Front half of the hard core inside a plush head, 50,000 a year. Datum: head's middle, x right, y up, z to the face.

- Rear half: meets it at z = 0 on a 65 × 50 mm outline centred at y = -3, corner radius 20. Lip 0.95 mm thick, 1.5 high; joined at (±28.4, 17.9) and (±28.4, -23.9).
- Eyes at (±16.3, -5): 16.5 mm domes stand out through the front. Their 20.8 mm flanges seat at z = 32, with 21 mm foam rings and screens behind, and must hold a forward pull of 90 N on an eye. Cloth and trim at z = 34; each trim's collar, a 110° arc 18.7 mm across on the eye's outer side, reaches through to the flange.
- Eye board: held at (0, 1.4) and (0, -6.9), z = 27.55.
- Battery tray with main board: held at (±25.2, 8.4) and (±25.2, -14.4), z = 14.3.
- Microphone boot, 7.6 mm across, at (0, -13).
- Touch foils outside the core: their leads, 0.8 mm thick, cross the rim at x = 8 at the crown and x = -8 at the chin.
- Steel pins, 2 × 10 mm: one along x at y = 17.2, one along z at y = -24.2, both centred on z = 0. Webbing loops, 5 and 4.2 mm wide, pull them outward with 90 N.

Moulds open straight.

Everything in the front of the head hangs on this one piece, so it is an injection-moulded ABS shell, parted at its rim, with a 2 mm wall and 1.5° draft.

Its front is a flat of about 55 × 27 mm at z = 34, so both eyes seat in one plane. Low walls behind it locate the screens and grip the microphone boot.

Boards and tray screw to bosses 4.2 mm across with 1.6 mm pilots. The four long posts are tied to the wall by ribs, and cored from the front against sink marks. Outside lugs take the closing screws and leave the inside free.

The crown pin lies in half-grooves of two ribs at the rim. At 90 N it bears on the plastic with about 45 / (2.2 × 2) = 10 MPa. The chin pin enters a boss from the rim. The slits for both loops are cut into the rim too, so no side core is needed.

The part in CadQuery (millimetres):

```python
"""Front shell."""

import math
import cadquery as cq

EYE_X, EYE_Y = 16.3, -5
FLANGE_T = 1.1
RIM_BORE, COLLAR_D, COLLAR_ARC = 16.8, 18.7, 110  # the eye trim's collar is an arc on the eye's outer side
GASKET_D = 21
GASKET_T = 2
GASKET_SQUEEZE = 0.65
SCREEN_T = 2
LEDGE_W = 10
CORE_W, CORE_H, CORE_R, CORE_Y = 65, 50, 20, -3
CORE_FRONT = 34
CORE_BROW = 24
CORE_EDGE = 4
MASK_W, MASK_H, MASK_R, MASK_Y, MASK_EDGE = 59, 29.5, 14, -5.25, 2.6  # the flat that carries the eyes
WALL, RIB, ROOT_R, DRAFT = 2, 1.2, 0.3, 1.5
LIP_T, LIP_H, LIP_PLAY = 0.95, 1.5, 0.1
PILOT = 1.6
CLEAR = 2.3
BOSS_D = 4.2
SHORT_SCREW = 6
LONG_SCREW = 8
LUG_W, LUG_FRONT, LUG_BACK, LUG_R = 4.6, 7.5, 2.5, 0.5
LUGS = [(sx * 28.4, CORE_Y + sy * 20.9) for sx in (-1, 1) for sy in (-1, 1)]
POSTS = [(sx * 25.2, CORE_Y + sy * 11.4) for sx in (-1, 1) for sy in (-1, 1)]
EYE_SCREWS = [(0, 1.4), (0, -6.9)]
PIN_D, PIN_L, PIN_Y, PIN_RIB = 2, 10, 17.2, 3.3  # the crown loop's anchor
CHIN_PIN_Y, CHIN_BOSS, PIN_PLAY = -24.2, 4, 0.08  # the chin loop's anchor stands across the parting, in a boss of each shell
FOIL_LEAD_X = 8
NOTCH_W = 1.4
NOTCH_D = 2.8
BOARD_T, EYE_BOARD_T = 1, 1.6  # the eye board presses both screens on their gaskets
MAIN_Z = 11.8
TRAY_EAR = 1.5
MIC_Y = -13
MIC_PORT = 1.6
BOOT_D = 7.6
BOOT_L = 3.2
WEB_W = 5
RING_WEB_W = 4.2
WEB_T = 0.5
WEB_WAIST = 0.2
SLOPE = math.tan(math.radians(DRAFT))
FACE_IN = CORE_FRONT - WALL
SCREEN_Z = FACE_IN - FLANGE_T - GASKET_T + GASKET_SQUEEZE - SCREEN_T
TRAY_Z = MAIN_Z + BOARD_T


def drafted_block(x, y, w, h, z, length, taper):
    """A block about x, y that stands on z and narrows by the taper."""
    grow = -2 * length * math.tan(math.radians(taper))
    return (
        cq.Workplane("XY", origin=(x, y, z))
        .rect(w, h)
        .workplane(offset=length)
        .rect(w + grow, h + grow)
        .loft(ruled=True)
    )


def drafted_slot(x, y, span, d, angle, z, length, taper):
    """A slot about x, y, with its ends' centres a span apart, that narrows from z by the taper."""
    end = d - 2 * length * math.tan(math.radians(taper))
    return (
        cq.Workplane("XY", origin=(x, y, z))
        .slot2D(span + d, d, angle)
        .workplane(offset=length)
        .slot2D(span + end, end, angle)
        .loft(ruled=True)
    )


def drafted_rounds(places, d, z, length, taper):
    """Round bodies that narrow from z by the taper."""
    end = d / 2 - abs(length) * math.tan(math.radians(taper))
    way = cq.Vector(0, 0, math.copysign(1, length))
    cones = [cq.Solid.makeCone(d / 2, end, abs(length), cq.Vector(x, y, z), way) for x, y in places]
    return cq.Workplane(obj=cq.Compound.makeCompound(cones))


def eye_openings(play=0.15):
    """Room for both eye domes, and for the trims' collars on their outer sides."""
    opening = (
        cq.Workplane("XY")
        .circle(RIM_BORE / 2 + play - 0.1)
        .extrude(WALL)
        .union(collar_room(play))
        .translate((EYE_X, EYE_Y, FACE_IN))
    )
    return opening.mirror("YZ", union=True)


def collar_room(play):
    """The sector that the trim's collar takes; it keeps the trim from turning."""
    half = math.radians(COLLAR_ARC / 2)
    sector = (
        cq.Workplane("XY", origin=(-play / math.sin(half), 0, 0))
        .polyline([(0, 0), (COLLAR_D, -COLLAR_D * math.tan(half)), (COLLAR_D, COLLAR_D * math.tan(half))])
        .close()
        .extrude(WALL)
    )
    return sector.intersect(cq.Workplane("XY").circle(COLLAR_D / 2 + play).extrude(WALL))


def rounded_rect(w, h, r):
    return cq.Sketch().rect(w, h).vertices().fillet(r)


def core_outline(inset, z=0):
    """The shells' section at z, so far inside their skin."""
    inset += abs(z) * SLOPE
    outline = rounded_rect(CORE_W - 2 * inset, CORE_H - 2 * inset, CORE_R - inset)
    return outline.moved(cq.Location((0, CORE_Y, z)))


def front_body(inset):
    mask = rounded_rect(MASK_W - 1.6 * inset, MASK_H - 0.9 * inset, MASK_R - 0.6 * inset)
    body = (
        cq.Workplane("XY")
        .placeSketch(
            core_outline(inset),
            core_outline(inset, CORE_BROW - 0.4 * inset),
            mask.moved(cq.Location((0, MASK_Y, CORE_FRONT - inset))),
        )
        .loft(ruled=True)
    )
    brow = cq.selectors.BoxSelector((-CORE_W, -CORE_W, CORE_BROW - 1), (CORE_W, CORE_W, CORE_BROW + 1))
    body = body.edges(brow).fillet(CORE_EDGE - inset)
    return body.faces(">Z").edges().fillet(MASK_EDGE - inset)


def lip_room(play):
    """Room for the locating lip, broken at the crown for the loop's anchor."""
    height = LIP_H + 0.2
    return (
        cq.Workplane("XY")
        .placeSketch(core_outline(WALL - LIP_T - play))
        .extrude(height)
        .cut(cq.Workplane("XY").placeSketch(core_outline(WALL + 5 * play)).extrude(height))
        .cut(cq.Workplane("XY", origin=(0, CORE_Y + CORE_H / 2, 0)).box(2 * PIN_L - 2 * play, 4 * WALL, 4 * WALL))
    )


def screw_lugs():
    lugs = cq.Workplane("XY")
    for x, y in LUGS:
        inward = cq.Vector(
            math.copysign(CORE_W / 2 - CORE_R, x) - x, math.copysign(CORE_H / 2 - CORE_R, y) + CORE_Y - y, 0
        ).normalized()
        angle = math.degrees(math.atan2(inward.y, inward.x))
        lugs = lugs.union(drafted_slot(x + 2 * inward.x, y + 2 * inward.y, 4, LUG_W, angle, 0, LUG_FRONT, 1))
    return lugs


def anchor_ribs():
    x = WEB_W / 2 + 0.3 + PIN_RIB / 2
    rib = drafted_block(x, PIN_Y + PIN_D, PIN_RIB, 4 * PIN_D, 0, CORE_FRONT, -DRAFT / 3)
    return rib.mirror("YZ", union=True)


def chin_boss():
    """Runs along the bottom wall, from beside the chin loop to the floor."""
    return drafted_slot(
        0, CHIN_PIN_Y - PIN_D, 2 * PIN_D, CHIN_BOSS, 90, RING_WEB_W / 2 + 0.2, CORE_FRONT, -DRAFT / 3
    )


def chin_groove():
    """Cores the chin boss out from outside, beyond the pin's end."""
    return drafted_slot(
        0, CHIN_PIN_Y - WALL, 2 * WALL, CHIN_BOSS - 2 * RIB, 90, PIN_L / 2 + WALL, CORE_FRONT, -DRAFT / 2
    )


def anchor_slits():
    """The crown loop and the chin loop leave the core here."""
    thick = 2 * WEB_T + WEB_WAIST + 0.2
    crown = cq.Workplane("XY", origin=(0, CORE_Y + CORE_H / 2, 0)).box(WEB_W + 0.4, 3 * WALL, thick)
    chin = drafted_block(0, CORE_Y - CORE_H / 2, thick + 0.2, 3 * WALL, 0, RING_WEB_W / 2 + 0.2, DRAFT)
    return crown.union(chin)


def anchor_room():
    # the crown pin's grooves
    grooves = (
        cq.Workplane("YZ", origin=(0, PIN_Y, 0)).circle(PIN_D / 2 + PIN_PLAY).extrude(PIN_L / 2 + 0.1, both=True)
    )
    # the chin pin's hole, with its lead-in
    chin = [(0, CHIN_PIN_Y)]
    hole = cored(chin, PIN_D + 3 * PIN_PLAY, 0, PIN_L / 2 + 0.1)
    lead_in = drafted_rounds(chin, PIN_D + 2 * (PIN_PLAY + 0.3), RING_WEB_W / 2 + 0.2, 0.4, 45)
    return anchor_slits().union(grooves).union(hole).union(lead_in)


def lead_notches():
    return (
        cq.Workplane("XY")
        .pushPoints([(side * FOIL_LEAD_X, CORE_Y + side * CORE_H / 2) for side in (-1, 1)])
        .box(NOTCH_W, 3 * WALL, 2 * NOTCH_D)
        .edges("|Y")
        .fillet(0.5)
    )


def ring_wall(x, y, z, bore, thick, length):
    """A round wall that stands on z, with draft inside and out; bore and thick hold at its free end."""
    lean, way = abs(length) * SLOPE / 2, math.copysign(1, length)
    return (
        cq.Workplane("XZ")
        .polyline([
            (bore / 2 - lean, z - way / 2),
            (bore / 2 + thick + lean, z - way / 2),
            (bore / 2 + thick, z + length),
            (bore / 2, z + length),
        ])
        .close()
        .revolve(360, (0, 0, 0), (0, 1, 0))
        .translate((x, y, 0))
    )


def bosses(places, top, length):
    """Screw bosses that widen from their free end at top."""
    return drafted_rounds(places, BOSS_D, top, length, -DRAFT / 2)


def cored(places, d, mouth, depth):
    """Blind holes that narrow from their mouth."""
    return drafted_rounds(places, d, mouth, depth, DRAFT / 2)


def roots(shell, z):
    """The edges where ribs and bosses stand free on the floor at z."""
    floors = shell.faces("|Z").filter(lambda face: abs(face.Center().z - z) < 0.01).vals()
    main, *seats = sorted(floors, key=lambda face: face.Area(), reverse=True)
    return [edge for shape in (*main.innerWires(), *seats) for edge in shape.Edges()]


def seams(shell, *bodies):
    """The edges off the rim where the skins of the bodies meet."""
    skins = [cq.Compound.makeCompound(body.faces().vals()) for body in bodies]

    def on_skins(edge):
        middle = edge.positionAt(0.5)
        if abs(middle.z) < 0.1:
            return False
        point = cq.Vertex.makeVertex(*middle.toTuple())
        return all(point.distance(skin) < 0.01 for skin in skins)

    return shell.edges().filter(on_skins)


def along_lip(shell, z, play):
    """The edges at z that follow the lip's outer side."""
    reach = CORE_R - (WALL - LIP_T - play)

    def on_line(edge):
        middle = edge.positionAt(0.5)
        out_x = max(abs(middle.x) - (CORE_W / 2 - CORE_R), 0)
        out_y = max(abs(middle.y - CORE_Y) - (CORE_H / 2 - CORE_R), 0)
        return abs(middle.z - z) < 0.01 and abs(math.hypot(out_x, out_y) - reach) < 0.01

    return shell.edges().filter(on_line)


def screen_pocket():
    """The right screen's seat: an arc on the nose side, a rib opposite, and two beside the screen's ledge, which clock it."""
    r, depth = GASKET_D / 2 + 0.1, CORE_FRONT - WALL / 2 - SCREEN_Z
    ledge = LEDGE_W / 2 + 0.2
    return (
        ring_wall(0, 0, SCREEN_Z + depth, 2 * r, RIB, -depth)
        .intersect(drafted_block(-r, 0.3 * r, 2 * r, 2 * r, SCREEN_Z, depth, -DRAFT / 2))
        .union(drafted_block(1.25 * r, 0, r / 2, RIB, SCREEN_Z, depth, -DRAFT / 2))
        .union(drafted_block(-ledge - RIB / 2, 0.9 - r - 2.5 / 2, RIB, 2.5, SCREEN_Z, depth, -DRAFT / 2))
        .union(drafted_block(ledge + 2.5 / 2, 1.2 - r - RIB / 2, 2.5, RIB, SCREEN_Z, depth, -DRAFT / 2))
        .translate((EYE_X, EYE_Y, 0))
    )


post_top = TRAY_Z + TRAY_EAR
anchors = anchor_ribs().union(chin_boss())
inside = (
    bosses(POSTS, post_top, CORE_FRONT - post_top)
    .union(bosses(EYE_SCREWS, SCREEN_Z, CORE_FRONT - SCREEN_Z))
    .union(anchors)
    .union(ring_wall(0, MIC_Y, FACE_IN, BOOT_D - 0.1, 1, -BOOT_L))
    .union(screen_pocket().mirror("YZ", union=True))
)
for x, y in POSTS:  # ribs tie the posts to the wall
    inside = inside.union(
        drafted_block(
            x + math.copysign(BOSS_D, x), y, 2 * BOSS_D, RIB, post_top, CORE_FRONT - post_top, -DRAFT / 2
        )
    )
inside = inside.intersect(front_body(WALL / 2))

body, cavity, lugs = front_body(0), front_body(WALL), screw_lugs()
shell = body.union(lugs)
shell = seams(shell, body, lugs).fillet(LUG_R)
shell = shell.cut(cavity).union(inside)
shell = seams(shell, cavity, anchors).fillet(ROOT_R)
shell = shell.newObject(roots(shell, FACE_IN)).fillet(ROOT_R)

shell = shell.cut(lip_room(LIP_PLAY))
shell = along_lip(shell, LIP_H + 0.2, LIP_PLAY).fillet(ROOT_R)
shell = along_lip(shell, 0, LIP_PLAY).chamfer(ROOT_R)

shell = (
    shell.cut(anchor_room())
    .cut(eye_openings(0.1))
    .cut(cq.Workplane("XY", origin=(0, MIC_Y, FACE_IN)).circle(MIC_PORT / 2).extrude(WALL))
    .cut(lead_notches())
    .cut(chin_groove())
    .cut(cored(LUGS, PILOT, 0, LONG_SCREW - LUG_BACK + 0.8))
    .cut(cored(EYE_SCREWS, PILOT, SCREEN_Z, SHORT_SCREW - EYE_BOARD_T + 0.7))
    .cut(cored(POSTS, PILOT, post_top, LONG_SCREW - 1))
    .cut(cored(POSTS, CLEAR, CORE_FRONT, post_top + LONG_SCREW + 1 - CORE_FRONT))  # against sink marks
)

result = shell
```
